Design the floor under a drone's fuel tank. Full, the tank weighs 10 kg, and gusts reach 3 g, so the floor sees 294 N.

Datum: front face of the rear frame, on the centre line. The next frame's face is at x = 409.9 mm. Two wooden strips, 12 mm wide and centred at y = ±85 mm, run along the bay and carry the floor.

The tank's base is 340 x 190 mm, from x = 44 to 384. Four stop blocks, 25 x 9 mm, stand on the floor at x = 31 and 397, y = ±70. Two 25 mm straps at x = 174 and 304 go round tank, floor and strips together. Petrol may drip. Every gram counts. Yearly need: 40.

The load is small and the piece is flat, so I laser-cut it from 4 mm birch plywood, which also bonds well to the wooden strips.

It fills the 409.9 mm between the frames. Its width is the tank's own 190 mm, so the straps run straight down the sides without bridging a ledge.

Six windows of 104 x 50 mm save weight and let drips through. Bare birch soaks up petrol, so the floor gets a thin coat of fuel-proof two-part polyurethane varnish on its faces and cut edges, once the strips and stop blocks are bonded to it, since glue holds best on bare wood. Only its two ends, which the frames hide, are varnished before it goes in, and rubbed down to fit. At 80 g/m² over some 0.1 m², the coat adds about 8 g. The windows leave 35 mm along each long edge, which covers the strips and gives the stop blocks solid wood at y = ±70. Bars 20 and 24 mm wide remain between the windows.

Across the 158 mm free span, 294 N gives about 5.8 N m. The section through the windows keeps 98 mm of wood, but the two end bars lie outside the tank's base. The two 24 mm bars under the tank, taken alone, have a section modulus of 48 x 4² / 6 = 128 mm³, so stress is 5,800 / 128 = 45 MPa. Birch plywood carries that along its face grain, where it bears about 60 MPa, but not across it, so the face grain must run from strip to strip. The windows' corners have a 14 mm radius, to avoid starting cracks.

The part in OpenSCAD (millimetres):

```openscad
// Tank floor. x counts from the drone's own origin, so the brief's datum lies at x = -259; z = 0 is the middle of the floor's thickness.

$fn = 96;
eps = 0.01;

PLY4 = 4;
PLY6 = 6;
// Frames: [x, thick]
REAR_WING_FRAME = [-262, PLY6];
FRONT_WING_FRAME = [153.9, PLY6];
TANK = [340, 190, 205];

function rear_of(frame) = frame[0] - frame[1] / 2;
function front_of(frame) = frame[0] + frame[1] / 2;

rear = front_of(REAR_WING_FRAME);
front = rear_of(FRONT_WING_FRAME);
pitch = (front - rear) / 3.2;

// A flat piece, half its thickness to each side of the outline.
module plate(thick) {
    translate([0, 0, -thick / 2])
        linear_extrude(thick)
            children();
}

// A rounded opening.
module window(width, height, radius = 25) {
    r = min(radius, 0.45 * min(width, height));
    offset(r)
        square([width - 2 * r, height - 2 * r], center = true);
}

// varnished against petrol: the ends before it goes in, the rest once it is bonded
plate(PLY4)
    translate([(rear + front) / 2, 0])
        difference() {
            square([front - rear, TANK[1]], center = true);
            for (i = [-1:1], j = [-0.5, 0.5])
                translate([i * pitch, j * 70])
                    window(pitch - 24, 50, 14);
        }
```
